At the back of an 86 mm square stepper motor this part carries the rear bearing, the encoder and the cable clamp; z = 0 is its cover face, positive toward the stator. It meets the stator at z = 19 (bore 50, rotor gap 0.1 mm), a 40 x 12 mm bearing from z = 5 with a spring washer 0.8 mm high behind it, a shaft 17 mm across as far as z = 4.5 and 12 mm beyond, windings and leads reaching 16.5 mm from the stator, M4 screws ending at z = 4.4 at (37.3, -23.5) and its quarter turns, M3 cover screws at (37.3, 23.5) likewise, and encoder screws M3 at (±23, 0) on a face at z = -1.5, where the encoder's collar, 15.8 mm across and 2 mm long, enters the shaft's hole and the cover's nearest inner walls stand 38.4 mm from the axis. The clamp, 37 mm wide with a plate 21.8 x 1.5 mm under it, sits at y = -42.5 on M3 screws at x = ±14, z = 12.5, where four 1.8 mm leads, already soldered to the stator, come out round x = 3.5, z = 3.5 through a frame on the clamp's plate, 11.8 mm wide and 4 mm deep; a dropped parcel puts 830 N on the washer's seat, and 20,000 are made yearly.

Several neighbours locate from this part, so it is die-cast in A380 for shape and then machined where they touch. The 40.02 mm bearing seat and the 49.98 mm spigot for the stator's bore are turned in one chucking, which protects the 0.1 mm gap. The seat's floor at z = 4.2 leaves the washer its 0.8 mm.

A plateau, 76.4 mm across and 1.5 mm high, carries the encoder and centres the cover. It also doubles the 1.5 mm end wall. The M4 screws pass cored holes and engage about 6 mm of thread.

Because the leads are already soldered on, their 12 mm wide notch is open toward the stator and they drop in as the parts meet. It is milled with the clamp's flat and a 22 mm wide rebate for the clamp's plate, since the cast side has draft. The clamp's screws find 4.3 mm of thread in the side wall.

The part in CadQuery (millimetres):

```python
"""Rear bell. STACK_END and the stations ending in _X count from the motor's front face toward the cover; the part's z counts back from COVER_X."""

from math import cos, pi, radians, sin, tan
import cadquery as cq

FRAME = 86
RELIEF, RELIEF_R, EDGE_R = 29.5, 5, 3
STACK_X, STACK_L, REAR_BELL_L = 17, 112, 19  # seams between bells, stack and cover
STACK_END = STACK_X + STACK_L
COVER_X = STACK_END + REAR_BELL_L
DRAFT = 1  # on the outer walls of the castings and mouldings
CORE_DRAFT, STOCK, LEAD_IN = 3, 0.5, 0.5  # cores and machining stock
CAST_R, CORE_R = 1.5, 0.8  # cast corners
ROOM, ROOM_R = 38.5, 3  # octagonal room for the end turns
REAR_WALL = 1.5
REAR_HUB_WALL = 2.5
SPIGOT_D, SPIGOT_H, SPIGOT_RELIEF, BOSS_D = 49.98, 2, 0.4, 51  # the spigots enter the stator bore
TIE_U = 37.3
TIE_V = 23.5
REAR_CORE_D = 5.5
REAR_CORE_L = 8.5
PLATEAU_D, PLATEAU_H, SHAFT_HOLE_D = 76.4, 1.5, 16  # the plateau centres the cover
LEAD_NOTCH_Y, LEAD_NOTCH_W, LEAD_NOTCH_R, LEAD_NOTCH_DEPTH = 3.5, 12, 3, 6.5  # open toward the stator, so the phase leads drop in
M3_DRILL = 2.5
POINT = 118
M3_TAP, M3_DEPTH = 7.5, 9.5  # blind M3 holes
BEARING_W = 12
SEAT_D = 40.02
REAR_BEARING_X = STACK_END + 2
WAVE_T = 0.4
END_FLOAT, WAVE_SEAT_D = 0.4, 31  # only a push of over 100 N takes the float up
WAVE_GAP = WAVE_T + END_FLOAT
POLES = 8
POLE_PITCH = 360 / POLES
BRACKET_PCD = 46
BLOCK_X = 129.5
BLOCK_SCREWS = (6, 22)
BLOCK_W = 37
BLOCK_SCREW_Y = 14
BLOCK_SEAT = 42.5
SEAT_PLAY = 0.3
REBATE_W = 22
SADDLE_T = 1.5


def turned(point, angle):
    x, y = point
    return x * cos(radians(angle)) - y * sin(radians(angle)), x * sin(radians(angle)) + y * cos(radians(angle))


def slope(height, angle):
    return height * tan(radians(angle))


QUARTERS = range(0, 360, 90)
LEFT_LOBES = [turned((TIE_U, TIE_V), a) for a in QUARTERS]
RIGHT_LOBES = [turned((TIE_U, -TIE_V), a) for a in QUARTERS]
POLE_ANGLES = [k * POLE_PITCH - 90 for k in range(POLES)]
SLOT_ANGLES = [a + POLE_PITCH / 2 for a in POLE_ANGLES]
BRACKET_HOLES = [(side * BRACKET_PCD / 2, 0) for side in (-1, 1)]


def frame_outline():
    """The body's outline with its four reliefs."""
    side = FRAME / 2
    quarter = [(side, RELIEF), (RELIEF, RELIEF), (RELIEF, side)]
    points = [turned(p, a) for a in QUARTERS for p in quarter]
    inner = cq.selectors.BoxSelector((-RELIEF - 1, -RELIEF - 1, -1), (RELIEF + 1, RELIEF + 1, 1))
    return (
        cq.Sketch()
        .polygon([*points, points[0]])
        .vertices(">X or <X or >Y or <Y")
        .fillet(EDGE_R)
        .reset()
        .vertices(inner)
        .fillet(RELIEF_R)
        .reset()
    )


def octagon(apothem, radius):
    points = [turned((apothem / cos(pi / POLES), 0), a) for a in SLOT_ANGLES]
    return cq.Sketch().polygon([*points, points[0]]).vertices().fillet(radius).reset()


def cone(d, start, end, angle):
    """A round core or boss: d at start, narrowing by the angle toward its end."""
    height = abs(end - start)
    direction = cq.Vector(0, 0, 1 if end > start else -1)
    return cq.Workplane(obj=cq.Solid.makeCone(d / 2, d / 2 - slope(height, angle), height, cq.Vector(0, 0, start), direction))


def end_turn_room(floor, rim):
    """The cored room of a bell, round its bearing boss."""
    boss_root = BOSS_D + 2 * slope(rim - floor, CORE_DRAFT)
    return (
        cq.Workplane(cq.Plane((0, 0, rim + STOCK), (1, 0, 0), (0, 0, -1)))
        .placeSketch(octagon(ROOM + slope(STOCK, CORE_DRAFT), ROOM_R))
        .extrude(rim + STOCK - floor, taper=CORE_DRAFT)
        .cut(cone(boss_root, floor, rim + STOCK, CORE_DRAFT))
        .faces("<Z")
        .edges()
        .fillet(CAST_R)
    )


def underside(z=0):
    """The plane of the cable block's seat on a casting: x across, y along the casting, z outward."""
    return cq.Workplane("XZ", origin=(0, -BLOCK_SEAT, z))


WAVE_FLOOR = COVER_X - (REAR_BEARING_X + BEARING_W + WAVE_GAP)
hole, top = SHAFT_HOLE_D / 2, REAR_BELL_L + SPIGOT_H

bell = (
    cq.Workplane("XY")
    .placeSketch(frame_outline())
    .extrude(REAR_BELL_L, taper=DRAFT)
    .cut(end_turn_room(REAR_WALL, REAR_BELL_L))
)

# spigot, with a relief turned at its foot
rim = cq.Workplane("XY", origin=(0, 0, REAR_BELL_L))
relief = rim.circle(BOSS_D / 2 + 1).circle(SPIGOT_D / 2).extrude(-SPIGOT_RELIEF)
spigot = rim.circle(SPIGOT_D / 2).extrude(SPIGOT_H).faces(">Z").edges().chamfer(LEAD_IN)
bell = bell.cut(relief).union(spigot)

plateau = cq.Workplane("XY").circle(PLATEAU_D / 2).extrude(-PLATEAU_H).faces("<Z").edges().chamfer(LEAD_IN)
bell = bell.union(plateau)

# wave spring seat, bearing seat and shaft hole
wave_seat = cone(WAVE_SEAT_D, WAVE_FLOOR + STOCK, REAR_HUB_WALL, 30).faces("<Z").edges().fillet(CORE_R)
seat = [(SEAT_D / 2, WAVE_FLOOR), (hole, WAVE_FLOOR), (hole, LEAD_IN - PLATEAU_H), (hole + LEAD_IN, -PLATEAU_H), (0, -PLATEAU_H)]
bore = (
    cq.Workplane("XZ")
    .polyline([(0, top), (SEAT_D / 2 + LEAD_IN, top), (SEAT_D / 2, top - LEAD_IN), *seat])
    .close()
    .revolve(360, (0, 0, 0), (0, 1, 0))
)
bell = bell.cut(wave_seat).cut(bore)

# tie lobes
lobe_core = (
    cone(REAR_CORE_D, REAR_BELL_L + STOCK, REAR_BELL_L - REAR_CORE_L, CORE_DRAFT)
    .faces("<Z")
    .edges()
    .fillet(CORE_R)
)
for x, y in LEFT_LOBES + RIGHT_LOBES:
    bell = bell.cut(lobe_core.translate((x, y, 0)))
bell = bell.cut(cq.Workplane("XY").pushPoints(RIGHT_LOBES).circle(4 / 2).extrude(REAR_BELL_L))
bell = bell.cut(cq.Workplane("XY").pushPoints(LEFT_LOBES).circle(3 / 2).extrude(REAR_BELL_L))

# tapped holes in the plateau, with the drill's point
point = M3_DEPTH + M3_DRILL / 2 / tan(radians(POINT / 2))
blind_hole = (
    cq.Workplane("XZ", origin=(0, 0, -PLATEAU_H))
    .polyline([(0, 0), (3 / 2, 0), (3 / 2, M3_TAP), (M3_DRILL / 2, M3_TAP), (M3_DRILL / 2, M3_DEPTH), (0, point)])
    .close()
    .revolve(360, (0, 0, 0), (0, 1, 0))
)
for x, y in BRACKET_HOLES:
    bell = bell.cut(blind_hole.translate((x, y, 0)))

# cable block's seat, rebate, lead notch and screws
block_seat = underside(REAR_BELL_L / 2).rect(BLOCK_W + 2 * SEAT_PLAY, REAR_BELL_L).extrude(1)
rebate = underside(REAR_BELL_L / 2).rect(REBATE_W, REAR_BELL_L).extrude(-SADDLE_T)
lead_notch = (
    underside(REAR_WALL)
    .center(LEAD_NOTCH_Y, REAR_BELL_L)
    .rect(LEAD_NOTCH_W, 2 * REAR_BELL_L)
    .extrude(-LEAD_NOTCH_DEPTH)
    .edges("|Y")
    .fillet(LEAD_NOTCH_R)
)
block_screws = (
    underside(COVER_X - BLOCK_X - BLOCK_SCREWS[0])
    .pushPoints([(-BLOCK_SCREW_Y, 0), (BLOCK_SCREW_Y, 0)])
    .circle(3 / 2)
    .extrude(ROOM - CAST_R - 1 - BLOCK_SEAT)
)

result = bell.cut(block_seat).cut(rebate).cut(lead_notch).cut(block_screws)
```
